A compression tester's hose ends in a fitting for M14 spark plug holes. Some engines have M18 x 1.5 holes, and this part lets the same fitting seal there.

From the fitting's nose: M14 x 1.25 thread to 9.5 mm, then a groove 2.65 wide and 12.3 across, holding a 12 x 2.5 O-ring, then a flange 19 across and 1.5 thick from 12.15. A hexagon 15 across flats follows. The flange should land on metal, and the O-ring has to seal.

On the engine side a 15 x 2.5 O-ring is to seal against the plug's seat. Nothing may go more than 14 mm below that seat. The holes are open, so there is no limit on width.

Pressure is 20.7 bar, in oil and petrol. It is tightened by hand, but may stick and then need a spanner. 30,000 a year.

A spanner may be needed, so I start from hexagon bar, 22 across flats, in C360 brass. The hexagon stays on the last 6.5 mm; the rest is turned to 21, which backs the engine-side O-ring.

The M18 thread is 7.5 long. With the 2.65 groove behind it, the part enters 10.2 mm at most.

At the other end a recess of 19.4 takes the fitting's flange on a flat face. Below it the mouth narrows from 17.5 at 20 degrees a side. The O-ring, about 17.3 across on its groove, starts in freely and is squeezed by some 15% as the flange comes home.

The M14 thread stops 1.25 mm short of the outer groove, and only a 12.8 bore goes on. That leaves 1.3 mm of wall under the groove; with the thread cut through there, it would be 0.7. The two seals lie one behind the other, which makes the part 27 mm long.

The model, in OpenSCAD:

```openscad
// M18 adapter. Its engine end lies at z = 0; the fitting enters from the top, and its nose stops at z = 13.35.

$fn = 96;
eps = 0.01;

// standard spark plug threads M18 x 1.5 and M14 x 1.25, of short reach to clear the piston
M18 = [18, 1.5];
M14 = [14, 1.25];
GROOVE_W = 2.65;

// the fitting's flange, which backs its O-ring
SHOULDER_FLANGE_D = 19;
SHOULDER_FLANGE_T = 1.5;

ADAPTER_AF = 22;
ADAPTER_L = 27;
ADAPTER_HEX_L = 6.5;
ADAPTER_D = 21;
ADAPTER_THREAD_L = 7.5;
ADAPTER_BORE = 12.8;
ADAPTER_TAP_L = 15.6;
ADAPTER_GROOVE_D = 15.4;

// takes the fitting's flange
ADAPTER_RECESS_D = SHOULDER_FLANGE_D + 0.4;
ADAPTER_STOP = ADAPTER_L - SHOULDER_FLANGE_T;

// tapered seat, whose mouth is wider than the O-ring
ADAPTER_SEAL_D = 17.5;
ADAPTER_SEAL_L = 3;
ADAPTER_SEAL_ANGLE = 20;

ADAPTER = [
    [M18[0] - 2.2, 0],
    [M18[0], 1.1],
    [M18[0], ADAPTER_THREAD_L + GROOVE_W],
    [ADAPTER_D - 0.8, ADAPTER_THREAD_L + GROOVE_W],
    [ADAPTER_D, ADAPTER_THREAD_L + GROOVE_W + 0.4],
    [ADAPTER_D, ADAPTER_L - ADAPTER_HEX_L],
    [ADAPTER_AF + 4, ADAPTER_L - ADAPTER_HEX_L + 1.4],
    [ADAPTER_AF + 4, ADAPTER_L - 1.4],
    [ADAPTER_D, ADAPTER_L]
];

ADAPTER_MOUTH = [
    [ADAPTER_RECESS_D, ADAPTER_L + eps],
    [ADAPTER_RECESS_D, ADAPTER_STOP],
    [ADAPTER_SEAL_D, ADAPTER_STOP],
    [ADAPTER_SEAL_D - 2 * ADAPTER_SEAL_L * tan(ADAPTER_SEAL_ANGLE), ADAPTER_STOP - ADAPTER_SEAL_L]
];

// The face between a turned outline and the z axis.
module half_section(outline) {
    polygon(concat(
        [[0, outline[0][1]]],
        [for (p = outline) [p[0] / 2, p[1]]],
        [[0, outline[len(outline) - 1][1]]]
    ));
}

// The section of a groove or a collar that starts at z.
module band(inner_d, outer_d, z, width) {
    translate([inner_d / 2, z])
        square([(outer_d - inner_d) / 2, width]);
}

module adapter() {
    difference() {
        intersection() {
            cylinder(d = ADAPTER_AF / cos(30), h = ADAPTER_L, $fn = 6);
            rotate_extrude() half_section(ADAPTER);
        }
        rotate_extrude()
            band(ADAPTER_GROOVE_D, M18[0] + 2 * eps, ADAPTER_THREAD_L, GROOVE_W);
        rotate_extrude()
            half_section(concat(ADAPTER_MOUTH, [
                [M14[0], ADAPTER_STOP - ADAPTER_SEAL_L],
                [M14[0], ADAPTER_L - ADAPTER_TAP_L]
            ]));
        translate([0, 0, -eps])
            cylinder(d = ADAPTER_BORE, h = ADAPTER_L + 2 * eps);
    }
}

adapter();
```
